On a trowel rotor, a plate above the arms pushes down to tilt the blades, and springs return them. This part turns one arm.

Datum: the arm's axis.

- Arm: hexagon bar, 20.6 mm across flats, with a flat on top. The part must not slide along it.
- Push: through an M8 setting screw 40 mm to one side, whose head meets the plate 36.4 mm above the axis.
- Return spring: 18 mm outside and 15.4 inside, 29 mm to the other side. Its foot sits 7 mm below the axis and must stay in place.
- Turn: 20 degrees, the screw's side going down. The floor is 25 mm below the axis.
- Load: 420 N on the screw at work, 850 N if the blades seize.
- Half the rotors turn the other way and need the opposite hand.
- Slurry; 1600 a year.

Everything this lever does lies in one plane, so a profile laser-cut from 12.7 mm S355 gives nearly all of it. The hexagon hole, 20.9 mm across flats, takes the torque without a key or a weld.

The arm toward the screw is 14 mm deep. With 850 N acting 17.5 mm beyond its root, the stress is 14 900 / (12.7 x 14² / 6) = 36 MPa. The depth is there for the M8 thread. A tapped M6 hole over the hexagon takes a set screw that stops the lever sliding.

On the heel a tang, 7 x 7 mm in profile, stands up inside the spring. Across its corners it measures 14.5 mm, so it fits the 15.4 mm coil and keeps it in place.

Both tapped holes lie at mid-thickness. Turned over, the same piece serves the other hand, so one program cuts all of them.

The model, in FreeCAD:

```python
"""Pitch lever. Sits on the arm's hexagon, with a set screw, and a tang on its heel for the return spring; turned over it serves the other hand.
Drawn lying flat: the arm's axis is z, and up on the rotor is +y"""

import math

import FreeCAD as App
import Part
from FreeCAD import Vector

SLAB_T = 12.7
CRANK = 40
CRANK_PAD = 17
CRANK_BOSS = 17.5
CRANK_HEX = 20.9
HEEL = 29
HEEL_DROP = 7


def rounded(outline):
    """A face from corners (x, y) or (x, y, radius)."""
    corners = [Vector(p[0], p[1], 0) for p in outline]
    runs = []
    for i, p in enumerate(outline):
        corner = corners[i]
        if len(p) == 2:
            runs.append([corner])
            continue
        radius = p[2]
        back = (corners[i - 1] - corner).normalize()
        ahead = (corners[(i + 1) % len(corners)] - corner).normalize()
        half = back.getAngle(ahead) / 2
        setback = radius / math.tan(half)
        inward = (back + ahead).normalize()
        middle = corner + inward * (radius / math.sin(half) - radius)
        runs.append([corner + back * setback, middle, corner + ahead * setback])

    edges = []
    for i, run in enumerate(runs):
        if len(run) == 3:
            edges.append(Part.Arc(*run).toShape())
        edges.append(Part.LineSegment(run[-1], runs[(i + 1) % len(runs)][0]).toShape())
    return Part.Face(Part.Wire(edges))


b, foot, seat, tang = CRANK_BOSS, -16, -HEEL_DROP, 3.5
heel = [(-b, seat, 2), (tang - HEEL, seat), (tang - HEEL, seat + 7, 2), (-tang - HEEL, seat + 7, 2), (-tang - HEEL, seat), (-HEEL - 10, seat, 1), (-HEEL - 10, foot, 4)]
profile = rounded([(b - 2, foot, 12), (b + 5, 3, 6), (CRANK + 10, 3, 3), (CRANK + 10, CRANK_PAD, 2), (-b, CRANK_PAD, 10), *heel])
lever = profile.extrude(Vector(0, 0, SLAB_T))
lever.translate(Vector(0, 0, -SLAB_T / 2))

hex_r = CRANK_HEX / 2 / math.cos(math.radians(30))
hex_points = [Vector(hex_r * math.cos(math.radians(60 * i)), hex_r * math.sin(math.radians(60 * i)), -SLAB_T) for i in range(6)]
hexagon = Part.Face(Part.makePolygon(hex_points + hex_points[:1])).extrude(Vector(0, 0, 2 * SLAB_T))

drills = [Part.makeCylinder(d / 2, CRANK_PAD, Vector(x, CRANK_PAD, 0), Vector(0, -1, 0)) for x, d in ((0, 6), (CRANK, 8))]
lever = lever.cut(hexagon)
for drill in drills:
    lever = lever.cut(drill)

result = lever
Part.show(result)
```
